A hydraulic motor needs a front end that closes its body, holds the shaft's seals and thrust bearing, and mounts the motor. Heights count from the joint with the body, positive toward the shaft's end.

- Body: Ø60, with a Ø33 recess 3.2 deep for centring and an O-ring 33 × 1.5 round it. Five M6 threads on Ø47, at 54° and every 72°.
- Bracket: its face lies at 11. Locating bore Ø31.5; three M6 screws on Ø45 at 90°, 225° and 315°, entering up to 10. Nothing may stand above the face outside the locating bore.
- Shaft: Ø17 up to height 16. It needs a pressure seal (outside diameters of 24 and 28 are sold, about 5 wide) and a dust seal, 17 × 23 × 3.
- Thrust race: 18 × 30 × 2.75, front face at 1.95, pushing outward with 4 kN.
- Inside pressure up to 140 bar; dust and wet outside.
- Yearly need: 3,000.

The race decides the seal. With a Ø28 seal bore and its lead-in, the race would sit on a ring only 0.7 wide. With Ø24 it is backed from Ø24.6 to Ø30, about 230 mm², so 4 kN is 17 N/mm². I take the 24 seal.

The cover is turned from ductile iron bar. The spigot, race recess and seal bore are cut in one chucking, so they share an axis; the pilot follows in a second. The pilot is Ø31.47 and 4.5 high, and the dust seal's groove sits inside it.

The five M6 heads are 6 high and sit in counterbores 6.5 deep, so the bracket lies flat. That leaves 4.5 of iron under each head. The mounting threads go right through the 11 mm flange. They lie outside the O-ring, so they stay dry, with about 2 mm to the nearest counterbore.

The model, in build123d:

```python
"""Front cover."""

from math import cos, radians, sin
from build123d import *

BODY_D, EDGE, MOUTH = 60, 0.3, 0.2
FRONT_T = 11
HOUSING_L = 52
LOBES = 5
LOBE_ANGLES = [18 + 360 / LOBES * i for i in range(LOBES)]
CHAMBER_ANGLES = [a + 180 / LOBES for a in LOBE_ANGLES]
SPOOL_L = 49
END_PLAY = 0.2
BORE_LEAD = 0.8  # 20 degree lead-in for the shaft seal
PILOT_D, PILOT_H, NOSE_BORE = 31.47, 4.5, 17.5  # pilot 31.5 h9
SPIGOT_D = 33
SPIGOT_L = 3
SPIGOT_PLAY = 0.04
THRUST_D = 30
NEEDLE_T = 2
RACE_T = 2.75
RECESS_D, RECESS_Z = THRUST_D + 0.1, END_PLAY + SPOOL_L + NEEDLE_T + RACE_T - HOUSING_L
SEAL_D, SEAL_W = 24, 5  # slim, so that the cover backs the race from the middle of its track
SEAL_Z = RECESS_Z + SEAL_W + 0.35
DUST_SEAT_D = 22.6
DUST_GROOVE = 3.2
DUST_Z = 11.2
MOUNT_R, MOUNT_ANGLES = 22.5, (90, 225, 315)
SCREW_R, SCREW_BORE_D, SCREW_SINK = 23.5, 11, 6.5
SCREW_HOLE_D = 6.6
M6 = (6, 1, 5)
UP, DOWN = (Align.CENTER, Align.CENTER, Align.MIN), (Align.CENTER, Align.CENTER, Align.MAX)


def polar(r, angle):
    return r * cos(radians(angle)), r * sin(radians(angle))


def circle_of(r, angles):
    return [polar(r, a) for a in angles]


with BuildPart() as cover:
    Cylinder(BODY_D / 2, FRONT_T, align=UP)
    Cylinder(PILOT_D / 2, FRONT_T + PILOT_H, align=UP)
    Cylinder((SPIGOT_D - SPIGOT_PLAY) / 2, SPIGOT_L, align=DOWN)
    rims = cover.edges().filter_by(GeomType.CIRCLE)
    chamfer([*rims.group_by(SortBy.RADIUS)[-1], rims.sort_by(Axis.Z)[0], rims.sort_by(Axis.Z)[-1]], EDGE)
    Hole(NOSE_BORE / 2)
    with Locations((0, 0, -SPIGOT_L)):
        Cylinder(RECESS_D / 2, SPIGOT_L + RECESS_Z, align=UP, mode=Mode.SUBTRACT)
        Cylinder(SEAL_D / 2, SPIGOT_L + SEAL_Z, align=UP, mode=Mode.SUBTRACT)
    with Locations((0, 0, RECESS_Z)):
        Cone(SEAL_D / 2 + EDGE, SEAL_D / 2, BORE_LEAD, align=UP, mode=Mode.SUBTRACT)
    with Locations((0, 0, DUST_Z)):
        Cylinder(DUST_SEAT_D / 2, DUST_GROOVE, align=UP, mode=Mode.SUBTRACT)
    with Locations((0, 0, FRONT_T)):
        with Locations(circle_of(SCREW_R, CHAMBER_ANGLES)):
            CounterBoreHole(SCREW_HOLE_D / 2, SCREW_BORE_D / 2, SCREW_SINK)
            Cone(SCREW_BORE_D / 2, SCREW_BORE_D / 2 + MOUTH, MOUTH, align=DOWN, mode=Mode.SUBTRACT)
        with Locations(circle_of(MOUNT_R, MOUNT_ANGLES)):
            CounterSinkHole(M6[0] / 2, M6[0] / 2 + MOUTH, counter_sink_angle=90)

result = cover.part
```
